- Guides a robot's cable harness up through the turning base joint, and keeps the joint's grease away from it. It stands still while the turret turns round it.
- Heights are from the underside of the base's web, where it is fixed.
- Web: 60 mm bore, 30 mm thick; four M6 threads on an 82 mm circle; 100 mm recess below.
- An O-ring for a 60 mm tube at 36. A lip seal for a 60 mm shaft at 186 to 194, turning at up to 175° a second.
- Between them runs a hollow shaft with a 66 mm bore, at up to 875 rpm.
- A pipe on the turret begins at 200.
- Plastic liners, 50 mm outside with 2 mm flanges, press into both ends.
- 200 a year.

The seals ask for 60 mm outside and the liners for 50 mm inside, which leaves a 5 mm wall. The hollow shaft then clears the tube by 3 mm all round, so the long free length must be straight and stiff. Steel C45, turned and drilled through in one piece with its flange, gives that.

The outside is turned to 59.94 mm, to slide through the 60 mm web. At the lip seal the surface speed is only 3.05 rad/s × 0.03 m = 0.09 m/s, so I leave the steel unhardened. A turned track would still carry grease under the lip along its fine spiral, so from 185 to 193 mm the outside is plunge-ground to Ra 0.2 to 0.8 µm before the tube is blackened.

The tube rises 197 mm above the web's underside: 3 mm past the seal, and 3 mm short of the turning pipe, of which the liner's flange takes 2. The flange is 98 mm across and 8 mm thick, with four 6.6 mm holes, and sits in the recess with 1 mm to spare. The other turned edges have 1 mm chamfers, which lead the liners into the bore. For the lip seal such a chamfer is too small: a 60 mm lip needs a lead-in that starts at 56 mm, at 15 to 30° to the axis, and a 1 mm chamfer would start at 57.94 mm, at 45°. The tube could then fold the lip back as it comes up from below, so the outer chamfer at its top is 2 mm deep and 3.5 mm long. It starts at 55.94 mm, at just under 30°, and ends at 193.5 mm, above the ground track; it leads the tube into the O-ring too. The upper liner's flange, 58 mm across and square-edged, would still meet the lip ahead of that chamfer, so this liner is pressed in from above, once the tube is up and before the pipe is set on the turret.

The model, in build123d:

```python
"""J1 cable tube."""

import math
from types import SimpleNamespace as Sizes
from build123d import *

CLEAR = {3: 3.4, 4: 4.5, 5: 5.5, 6: 6.6, 8: 9, 10: 11, 12: 13.5, 16: 17.5, 20: 22}
PLAY = 0.03  # the tube's outside diameter is twice this under its nominal size
J1 = Sizes(name="J1 reducer", flange=360, thick=25, case=310, back=10, front=88, proud=9, output=262, bore=100, ratio=30, kg=(11, 36, 4, 1.2), rated=3000,
           case_screws=(16, 334, 12), output_screws=(12, 215, 16), hollow=66, tube=60, hub=(130, 26, 80), hub_screws=(6, 105, 8))
# lead: depth and length of the outer chamfer at the top, which opens the seal's lip.
# The lip's track, from 185 to 193, is plunge-ground to Ra 0.2 to 0.8 before the tube is blackened
J1_TUBE = Sizes(d=J1.tube, bore=50, flange=98, thick=8, long=197, screws=(4, 82, 6), lead=(2, 3.5))


def ring(count, circle, *_, start=None, at=(0, 0)):
    """Points on a bolt circle, astride the x axis unless a start angle is given."""
    turns = [math.radians((180 / count if start is None else start) + 360 * k / count) for k in range(count)]
    return [(at[0] + circle / 2 * math.cos(t), at[1] + circle / 2 * math.sin(t)) for t in turns]


def outline(corners):
    """A face in XY through corners (x, y) or (x, y, radius)."""
    if sum(a[0] * b[1] - b[0] * a[1] for a, b in zip(corners, [*corners[1:], corners[0]])) < 0:
        corners = corners[::-1]
    bends = []
    for k, corner in enumerate(corners):
        p, r = Vector(corner[:2]), corner[2] if len(corner) > 2 else 0
        u, v = ((Vector(corners[(k + s) % len(corners)][:2]) - p).normalized() for s in (-1, 1))
        half = math.radians(u.get_angle(v)) / 2
        bends.append((p + u * (r / math.tan(half)), p + (u + v).normalized() * (r / math.sin(half) - r), p + v * (r / math.tan(half))) if r else (p,))
    edges = []
    for a, b in zip(bends, [*bends[1:], bends[0]]):
        edges += [Edge.make_three_point_arc(*a)] if len(a) > 1 else []
        edges += [Edge.make_line(a[-1], b[0])] if (a[-1] - b[0]).length > 1e-6 else []
    return Face(Wire(edges))


def oblong(x0, x1, y0, y1, r=0):
    return outline([(x0, y0, r), (x1, y0, r), (x1, y1, r), (x0, y1, r)])


def disc(d, at=(0, 0)):
    return Face(Wire.make_circle(d / 2, Plane((*at, 0))))


def turned(profile, on=Plane.XY):
    """The solid of a profile (radius, height[, corner radius]) about the plane's normal."""
    return on * Solid.revolve(Plane.XZ * outline(profile), 360, Axis.Z)


def prism(sketch, z0, z1, on=Plane.XY):
    return on * Solid.extrude(Pos(0, 0, z0) * sketch, (0, 0, z1 - z0))


def rod(d, z0, z1, at=(0, 0), on=Plane.XY):
    return prism(disc(d, at), z0, z1, on)


def remove(*solids):
    add(list(solids), mode=Mode.SUBTRACT)


def drilling(d, top, bottom, points):
    return Sizes(kind="drilling", d=d, top=top, bottom=bottom, points=points)


def room_of(f):
    """The solids that one feature takes away."""
    if f.kind == "facing":
        return [rod(f.d, f.z, f.z + f.stock + 8, f.at)]
    if f.kind == "strip":
        return [prism(oblong(f.x0, f.x1, f.y0, f.y1), f.z, f.z + f.stock + 8)]
    if f.kind == "pocket":
        return [prism(oblong(f.x0, f.x1, f.y0, f.y1, f.r), f.bottom, f.top + 1)]
    r = f.d / 2
    mouth = f.lead if hasattr(f, "lead") else 0
    top = [(0, f.top + 1), (r + mouth, f.top + 1)] + ([(r + mouth, f.top), (r, f.top - mouth)] if mouth else [])
    if f.kind in ("boring", "lead-in", "spotting"):
        floor = [(r, f.bottom), (0, f.bottom)]
    elif f.kind == "drilling":
        floor = [(r, f.bottom), (0, f.bottom - 0.6 * r)]
    else:
        floor = [(r, f.bottom), (f.drill / 2, f.bottom), (f.drill / 2, f.drilled), (0, f.drilled - 0.3 * f.drill)]
    hole = turned(top + floor)
    return [Pos(*p) * hole for p in ([f.at] if hasattr(f, "at") else f.points)]


def machine(*setups):
    for plane, features in setups:
        for f in features:
            remove(*(plane * s for s in room_of(f)))


def facing_to(origin, normal, x=None):
    """A set-up plane."""
    return Plane(origin, x_dir=x or ((0, 0, 1) if abs(normal[0]) > 0.99 else (1, 0, 0)), z_dir=normal)


DOWN = (0, 0, -1)


def stepped(start, *steps, edge=0.5, inside=False):
    """A turned contour from steps (diameter, end), with every edge that stands out chamfered."""
    sign, points = -1 if inside else 1, []
    for k, (d, end) in enumerate(steps):
        before, after = (k == 0 or sign * (d - steps[k - 1][0]) > 0), (k == len(steps) - 1 or sign * (d - steps[k + 1][0]) > 0)
        points += [(d / 2 - sign * edge, start), (d / 2, start + edge)] if before else [(d / 2, start)]
        points += [(d / 2, end - edge), (d / 2 - sign * edge, end)] if after else [(d / 2, end)]
        start = end
    return points


def contour(outer, inner=None):
    return Sizes(outer=outer, inner=inner or [])


def lathe_section(c):
    return Plane.XZ * outline(c.outer + (c.inner[::-1] or [(0, c.outer[-1][1]), (0, c.outer[0][1])]))


def tube_contour(t):
    outer, r, (deep, long) = stepped(-t.thick, (t.flange, 0), (t.d - 2 * PLAY, t.long), edge=1), t.d / 2 - PLAY, t.lead
    outer[-2:] = [(r, t.long - long), (r - deep, t.long)]  # the seal's lead-in, in place of the 1 mm chamfer
    return contour(outer, stepped(-t.thick, (t.bore, t.long), edge=1, inside=True))


def tube_holes(t, screws):
    return facing_to((0, 0, -t.thick), DOWN), [drilling(CLEAR[screws[2]], 0, -t.thick - 1, ring(*screws))]


t = J1_TUBE
screws = J1_TUBE.screws

with BuildPart() as p:
    revolve(lathe_section(tube_contour(t)), Axis.Z)
    machine(tube_holes(t, screws))

result = p.part
```
